Design the end piece for the foot of a garment rack's upper post section, which the owner turns by hand into the lower section until both meet face to face. Below the meeting plane the mating nut, 25 mm across with a 0.8 mm chamfer round its face, offers a socket 15 mm in diameter and 6.5 mm deep, then an M10 thread, countersunk to 12.5 mm, down to 18 mm, open beyond; above it, the tube is 25 mm outside with a seat 23 mm in diameter and 21 mm deep, its mouth chamfered by 0.3 mm. The joint carries 260 N of compression and about 7 N·m of bending (an estimate), a sleeve's bead of 1 mm radius must be able to reach 0.28 mm into the 25 mm surface at the plane, and 120,000 are needed a year for dry rooms.

One cold-headed piece of C10C does three jobs: it plugs the tube, centres the joint and pulls it shut. The thread and knurl are rolled, and the piece is zinc-plated.

The spigot is 14.85 mm across, which leaves 0.15 mm of play in the socket, and 6 mm long, so it stops 0.5 mm short of the socket's floor and the flanges take the load. Its 0.8 mm chamfer guides it into the socket. Beyond it the M10 stud runs 14 mm, enough to pass right through the nut's thread. It enters the nut first, so its end has a 1 mm chamfer, down to 8 mm across: that finds the nut's 8.4 mm bore, and the owner can start the thread by hand. A square end, 10 mm across, would stop in the countersink and could start askew.

Rocking on the flange's edge, 7 N·m pulls the stud with 7,000 / 11.7 = 600 N, about 10 MPa over its 58 mm².

The knurled shank is 20 mm long and 0.06 mm larger than the seat once pressed in; the knurl is rolled larger than that. Behind a 7 mm web it is cupped, which saves steel. The 2 mm flange has a 0.8 mm chamfer to admit the sleeve's bead.

CAD program (CadQuery, mm):

```python
"""Joint stud."""

import cadquery as cq

TUBE_D = 25
SEAT_D = 23
PLUG_D, PLUG_LEAD, PLUG_R, PLUG_CUP_D = SEAT_D + 0.06, 1, 0.2, 18
POST_THREAD = 10
STUD_L, STUD_LEAD = 14, 1  # the lead ends just below the thread's root
JOINT_L = 20
JOINT_FLANGE = 2
JOINT_EDGE = 0.8
STUD_WEB = 7
SOCKET_D, SOCKET_L = 15, 6.5  # in the joint nut
SPIGOT_D, SPIGOT_L, SPIGOT_LEAD = SOCKET_D - 0.15, SOCKET_L - 0.5, 0.8  # centres the upper post; the flanges meet first


def make_plug(length, flange, edge, web):
    """Its face at z = 0; behind the flange a knurled shank, drawn plain at its size once pressed in, cupped down to the web."""
    cup = cq.Solid.makeCone(
        PLUG_CUP_D / 2 - 1, PLUG_CUP_D / 2, flange + length - web, pnt=cq.Vector(0, 0, web)
    )
    return (
        cq.Workplane("XY")
        .circle(TUBE_D / 2)
        .extrude(flange)
        .edges("<Z")
        .chamfer(edge)
        .faces(">Z")
        .workplane()
        .circle(PLUG_D / 2)
        .extrude(length)
        .edges("%CIRCLE")
        .filter(lambda e: abs(e.Center().z - flange) < PLUG_R and e.radius() < (PLUG_D + TUBE_D) / 4)
        .fillet(PLUG_R)
        .edges(">Z")
        .chamfer(PLUG_LEAD)
        .cut(cq.Workplane(obj=cup))
    )


spigot = cq.Workplane("XY").circle(SPIGOT_D / 2).extrude(-SPIGOT_L).edges("<Z").chamfer(SPIGOT_LEAD)
post = cq.Workplane("XY").circle(POST_THREAD / 2).extrude(-(SPIGOT_L + STUD_L)).edges("<Z").chamfer(STUD_LEAD)

result = make_plug(JOINT_L, JOINT_FLANGE, JOINT_EDGE, STUD_WEB).union(spigot).union(post)
```
